Inside a kitchen dresser's base, the edges of floors, drawer runners and bearers need something to rest in at each side. This rail runs between a front and a rear post, 300 mm apart, and uses only the inner 20 mm of their thickness, because the side's outer frame lies right behind it. It holds the edge of a board 18 thick. From that board's upper face, there's room for 45 mm above and 45 below. The worst load comes from an open drawer, whose tail lifts the held board with 400 N at a point 100 mm from the front post; a floor presses down with 100 N. The same piece should serve at four levels and on both sides, so we need 1,200 a year.

One pattern for all eight places means that it must work at either hand, so it is symmetrical end to end. It is planed mahogany, 60 high and 20 thick, with tenons and groove routed.

The groove is 18.2 high, for the 18 mm board, and its top lies at the rail's mid-height. It is 7 deep, which is just the wood in front of the tenon's line, so 13 mm remains behind it.

With 400 N at 100 from one post, the bending moment is 400 × 100 × 200 / 300 = 26,700 Nmm, and the grooved section sees 2.4 MPa. The nearer tenon takes 267 N on the 6 × 44 mm that the reliefs leave at its root, or 1.0 MPa. The tenons are 20 long, with shoulders of 5 above and below to cover the mortises' ends.

The part in CadQuery (millimetres):

```python
"""Inner rail. Y is up from its lower edge, and the held board's upper face lies at y = 30; the groove's side, -Z, faces into the case."""

import cadquery as cq

DEPTH = 380
POST = 40
SIDE_SPAN = DEPTH - 2 * POST
FRAME = 20
PLY = 18
FIT = 0.2
TONGUE = 6
TENON_L = 20
CHEEK = (FRAME - TONGUE) / 2
ROUTED_R = 3  # the reliefs at a tenon's root
SHOULDER = 5
INNER_RAIL_H = 60  # grooved rails inside the side panels carry floors, runners and bearers

tenon_h = INNER_RAIL_H - 2 * SHOULDER

tenons = (
    cq.Workplane("XY", origin=(0, INNER_RAIL_H / 2, 0))
    .rarray(SIDE_SPAN + TENON_L, 1, 2, 1)
    .rect(TENON_L, tenon_h)
    .extrude(TONGUE / 2, both=True)
)
reliefs = (
    cq.Workplane("XY", origin=(0, INNER_RAIL_H / 2, 0))
    .rarray(SIDE_SPAN + 2 * ROUTED_R, tenon_h, 2, 2)
    .circle(ROUTED_R)
    .extrude(TONGUE, both=True)
)
groove = cq.Workplane("XY", origin=(0, (INNER_RAIL_H - PLY) / 2, -FRAME / 2)).box(
    SIDE_SPAN, PLY + FIT, 2 * CHEEK
)

result = (
    cq.Workplane("XY")
    .box(SIDE_SPAN, INNER_RAIL_H, FRAME, centered=(True, False, True))
    .union(tenons.cut(reliefs))
    .cut(groove)
)
```
